Fingers turn this cap to change a small bird-scaring sprayer from a jet to a cone, and one a year is made. Taking its back edge in the jet setting as zero (mm, forwards), it runs on a body with an O-ring of 1.5 cord in a 7.6 groove at 2 to 4, an M8×1 thread from 6.6 to 14, and a 6.4 head whose face at 17.4 must be closed by the cap after one turn inwards. A flat bracket lies 8.2 below the axis at zero and falls away forwards by 7°; the water comes at 0.3 bar with grit up to 0.8, and no more than 10 ml may leave each second.

The flow sets the orifice. At 0.3 bar water leaves at 7.75 m/s, so a 1.2 mm hole passes at most 1.13 × 7.75 = 8.8 ml/s, and grit of 0.8 mm still gets through.

PP stands up to water and turns easily. Nose and taper are turned from orange rod, the flutes are milled, and the inside is bored and tapped from the back.

The floor lies at 18.4 mm, one pitch beyond the body's face, so one turn closes it. The thread runs to 16.8 mm; screwed home, the body's thread still ends 1.8 mm short of the part that the tap leaves unfinished. A 10 mm bore at the back squeezes the O-ring by 20%.

The outside is 15 mm at the back, which clears the bracket by about 0.6 mm when home, and 12 mm at the front. Ten flutes give wet fingers a grip. They leave 1.5 mm of wall over the seal's bore and run out in the taper.

The part in FreeCAD (millimetres):

```python
"""Nozzle cap."""

import math
import FreeCAD as App
import Part
from FreeCAD import Vector

CAP_L, CAP_BACK_D, CAP_FRONT_D, CAP_NOSE_R, CAP_EDGE, CAP_DIMPLE = 20, 15, 12, 1.2, 0.4, 2.6
FLUTES, FLUTE_D, FLUTE_FROM, FLUTE_TO = 10, 3.175, 3, 2 / 3 * CAP_L  # the flutes run out in the taper and leave the front smooth
FLUTE_CIRCLE = CAP_BACK_D - (CAP_BACK_D - CAP_FRONT_D) * FLUTE_TO / CAP_L + FLUTE_D
CAP_BORE, CAP_BORE_L, CAP_LEAD_IN, CAP_THREAD_TO, CAP_FLOOR = 10, 6.2, (0.4, 0.7), 16.8, 18.4  # the tap's lead lies beyond the body's thread with the cap screwed home
ORIFICE, ORIFICE_CONE = 1.2, 2.2
THREAD_D = 8
THREAD_PITCH = 1


def tan(degrees):
    return math.tan(math.radians(degrees))


core, (ease, ease_l) = (THREAD_D - THREAD_PITCH) / 2, CAP_LEAD_IN
cap = Part.makeCone(CAP_BACK_D / 2, CAP_FRONT_D / 2, CAP_L)
cap = cap.makeFillet(CAP_NOSE_R, [e for e in cap.Edges if e.CenterOfMass.z > CAP_L - 1e-4])
cap = cap.makeChamfer(CAP_EDGE, [e for e in cap.Edges if e.CenterOfMass.z < 1e-4])

for i in range(FLUTES):
    angle = math.radians((180 + 360 * i) / FLUTES)
    centre = Vector(FLUTE_CIRCLE / 2 * math.cos(angle), FLUTE_CIRCLE / 2 * math.sin(angle), FLUTE_FROM)
    cap = cap.cut(Part.makeCylinder(FLUTE_D / 2, CAP_L, centre))

dimple_l = CAP_DIMPLE / 2 * tan(30)
cap = cap.cut(Part.makeCone(0, CAP_DIMPLE / 2, dimple_l, Vector(0, 0, CAP_L - dimple_l)))

# seal bore, thread, chamber, floor and orifice
cone_l = (ORIFICE_CONE - ORIFICE) / 2 * tan(31)
for tool in (
    Part.makeCone(CAP_BORE / 2 + ease, CAP_BORE / 2, ease_l),
    Part.makeCylinder(CAP_BORE / 2, CAP_BORE_L - ease_l, Vector(0, 0, ease_l)),
    Part.makeCylinder(THREAD_D / 2, CAP_THREAD_TO - CAP_BORE_L, Vector(0, 0, CAP_BORE_L)),
    Part.makeCylinder(core, CAP_FLOOR - CAP_THREAD_TO, Vector(0, 0, CAP_THREAD_TO)),
    Part.makeCone(ORIFICE_CONE / 2, ORIFICE / 2, cone_l, Vector(0, 0, CAP_FLOOR)),
    Part.makeCylinder(ORIFICE / 2, CAP_L - CAP_FLOOR - cone_l, Vector(0, 0, CAP_FLOOR + cone_l)),
):
    cap = cap.cut(tool)

result = cap
Part.show(result)
```
